- Job: joins a thin tube (Ø9.98 outside, 8 bore) to a robot joint's output flange. The tube turns the angle encoder at its far end, where a ball bearing supports it, and wires run through it.
- Datum: the seat in the output flange, z into the joint. From there a Ø14 bore leads inward; outward lies a recess, Ø27 and 5.5 deep, which nothing may overtop.
- The flange has four M2.5 threads on Ø20.
- In the smallest joint a Ø16 hole follows, and the motor's parts turn from z 13 on. One part shall serve all joint sizes.
- A plastic bush protects the wires at the mouth: shank Ø10.4, 3.7 long; head Ø13.
- Load: only the drag of a seal and a small bearing.
- 6,000 a year.

Loads are tiny; what counts is that the tube stands straight and doesn't slip, since any slip is an encoder error. A hub turned from 6061-T6 bar does this.

The tube is bonded into a socket 8 mm deep, nearly its own diameter, and stops on a shoulder. Outside, a Ø13.96 spigot centres the hub in the flange's bore. It ends at z 10.8, which leaves 2.2 mm to the turning parts in the smallest joint, so one hub fits all sizes.

The flange is Ø26 and 2.2 mm thick. With M2.5 heads on top it fills 4.7 of the recess's 5.5 mm. Four 2.9 mm holes on Ø20 keep the heads clear of the bush.

From the other end a 10.5 mm bore, 4 mm deep, takes the bush. A 1 mm shelf with an 8.5 mm hole separates bush and tube, and leaves the wires their full passage.

CAD program (build123d, mm):

```python
"""Tube hub."""

import math
from build123d import *

PLAY = 0.04  # comes off the spigot
LEAD = 0.5  # lead-in chamfer
EDGE = 0.3  # lead-in on small and thin pieces
CLEARANCE = {2: 2.2, 2.5: 2.9, 3: 3.4, 4: 4.5, 6: 6.6}
TUBE_D = 10
TUBE_BORE = 8
TUBE_HUB_D, TUBE_HUB_T, TUBE_HUB_PILOT, TUBE_HUB_L, TUBE_HUB_CIRCLE = 26, 2.2, 14, 13, 20
TUBE_SOCKET = 8
TUBE_HUB_ANGLES = (45, 135, 225, 315)
BUSH_D = 10.5
BUSH_L = 3.7


def polar(r, angle):
    return r * math.cos(math.radians(angle)), r * math.sin(math.radians(angle))


def on_circle(d, angles, z=0):
    return [(*polar(d / 2, a), z) for a in angles]


def half_section(*corners):
    """The half section of a round piece from corners (diameter, z). A third number is a chamfer, or, if negative, a radius."""
    with BuildSketch(Plane.XZ) as section:
        with BuildLine():
            Polyline(*[(c[0] / 2, c[1]) for c in corners], close=True)
        make_face()
        for d, z, size in (c for c in corners if len(c) == 3):
            corner = section.vertices().sort_by_distance((d / 2, z, 0))[0]
            chamfer(corner, size) if size > 0 else fillet(corner, -size)
    return section.sketch


top = TUBE_HUB_L - TUBE_HUB_T
with BuildPart() as hub:
    revolve(half_section(
        (BUSH_D, -TUBE_HUB_T, EDGE), (TUBE_HUB_D, -TUBE_HUB_T, EDGE), (TUBE_HUB_D, 0, EDGE), (TUBE_HUB_PILOT - PLAY, 0),
        (TUBE_HUB_PILOT - PLAY, top, LEAD), (TUBE_D, top, EDGE), (TUBE_D, top - TUBE_SOCKET), (TUBE_BORE + 0.5, top - TUBE_SOCKET),
        (TUBE_BORE + 0.5, BUSH_L + 0.3 - TUBE_HUB_T), (BUSH_D, BUSH_L + 0.3 - TUBE_HUB_T)), Axis.Z)
    with Locations(*on_circle(TUBE_HUB_CIRCLE, TUBE_HUB_ANGLES)):
        Hole(CLEARANCE[2.5] / 2)

result = hub.part
```
